Drone arms have spare ports above and below, near their hinges, where an owner may later lead in a hose or wires. Until then each port must be shut.

Interfaces, from the port's outer seat inward along its axis:
- At 0 mm: a flat round seat, 13 mm across.
- From 0 to 4.1 mm: an 8 mm hole through the hinge's nylon sleeve and the arm's tube.
- From 4.1 to 7.9 mm: open space.
- From 7.9 to 9.9 mm: the wall of a nylon liner, with an 8 mm hole in line with the port. Power leads may run inside it, from 9.9 mm inward, and must not be touched.

Requirements:
- Goes in and comes out by hand, with no loose pieces.
- Stays in through rotor vibration and hosing.
- Keeps out water, dust and pesticide, in sunlight.
- 240,000 a year.

A push-in rubber plug is one piece and needs no tool. It is compression moulded in EPDM, parted under the head.

The shank is 8.5 mm across for the 8 mm hole, so it seals by its own squeeze. It holds this size for 4 mm, nearly the whole length of the hole, and then tapers over 1 mm to start easily. It ends 5 mm below the seat, 2.9 mm short of the liner and 4.9 mm short of the leads.

A solid shank would be stiff to push in. This one is hollow from below, with a 4.4 mm bore that leaves a wall of about 2 mm to give way.

The head is 12 mm across, which fits the 13 mm seat and covers the hole by 2 mm all round. It is 2.4 mm thick, with a bevelled edge, and closes the hollow shank at the top.

The model, in build123d:

```python
"""Port plug. Shuts a port for the builder's hose or wires."""

from build123d import *

PLUG_HOLE_D = 8


def outline(points, plane=Plane.XY):
    """A polygon sketched on the plane, facing the same way as the plane."""
    area = sum(a[0] * b[1] - a[1] * b[0] for a, b in zip(points, points[1:] + points[:1]))
    with BuildSketch(plane) as sketch:
        Polygon(*(points if area > 0 else points[::-1]), align=None)
    return sketch.sketch


r = PLUG_HOLE_D / 2
with BuildPart() as plug:
    revolve(outline([(0, 2.4), (5, 2.4), (6, 1.4), (6, 0), (r + 0.25, 0), (r + 0.25, -4), (r - 0.6, -5), (r - 1.8, -5), (r - 1.8, 0), (0, 0)], Plane.XZ), Axis.Z)

result = plug.part
```
